This part keeps hands and dirt off the guides and belt on the front of a dispenser's bridge, and is fixed only to the two posts at its ends. The posts are 657 mm apart and 33.5 mm wide, with M3 threads in their front faces 700 mm apart and 15 mm above and below the bridge's centre line. Between the posts a carriage passes 2 mm behind the plane of those faces, with arms that reach round at 52 mm above and below the centre line and join a plate 12 mm in front, so the part must stay between them even when someone leans on its middle with 20 N; it is used indoors, and 300 are made a year.

Nothing can hold the middle, so the section has to be stiff within a depth of 12 mm. A 6063-T6 extrusion, 100 mm high and 10 mm deep with 2.5 mm walls, leaves 2 mm to the carriage's arms and to the plate in front. One die forms the whole shape, and each cover is then only sawn to 710 mm and drilled.

Two ribs, 6 mm wide, run along the back at 15 mm above and below the centre. They reach the posts' faces, so the M3 screws clamp solid metal and cannot dish the thin wall. They also roughly double the stiffness. With I at about 2,700 mm⁴, 20 N at mid-span bends the cover 0.8 mm, less than the 2 mm gap behind it.

The long edges slope back from a 72 mm flat. At each end the cover stops 7 mm inside the post's outer face.

The part in CadQuery (millimetres):

```python
"""X cover: x runs along the bridge from mid-span, y = 0 is its centre line and z points to the front. The posts' faces lie at z = 33."""

import cadquery as cq

CLEAR = {3: 3.4, 4: 4.5, 5: 5.5, 6: 6.6, 10: 11}
BEAM_H = 100
X_COVER_L, X_COVER_TOP, X_COVER_FLAT, X_COVER_SCREWS, COVER_WALL = 710, 43, 72, (700, 30), 2.5
COVER_W = 33


def outline(points):
    """A sketch through corners (x, y, radius)."""
    corners = [(x, y) for x, y, r in points]
    sketch = cq.Sketch().polygon([*corners, corners[0]])
    for x, y, r in points:
        sketch = sketch.vertices(cq.selectors.NearestToPointSelector((x, y, 0))).fillet(r).reset()
    return sketch


def symmetric(half):
    return [*[(-x, y, r) for x, y, r in half], *half[::-1]]


def x_cover_section():
    edge, flat, under, rib = BEAM_H / 2, X_COVER_FLAT / 2, X_COVER_TOP - COVER_WALL, X_COVER_SCREWS[1] / 2
    return outline(symmetric([(flat, X_COVER_TOP, 4), (edge, COVER_W + 5, 2), (edge, COVER_W, 0.5), (edge - COVER_WALL, COVER_W, 0.5), (edge - COVER_WALL, COVER_W + 3.2, 0.5), (flat - 0.5, under, 2),
                              (rib + 3, under, 1), (rib + 3, COVER_W, 0.5), (rib - 3, COVER_W, 0.5), (rib - 3, under, 1)]))


result = (
    cq.Workplane("YZ")
    .workplane(offset=-X_COVER_L / 2)
    .placeSketch(x_cover_section())
    .extrude(X_COVER_L)
    .copyWorkplane(cq.Workplane("XY", origin=(0, 0, X_COVER_TOP)))
    .rarray(*X_COVER_SCREWS, 2, 2)
    .hole(CLEAR[3])
)
```
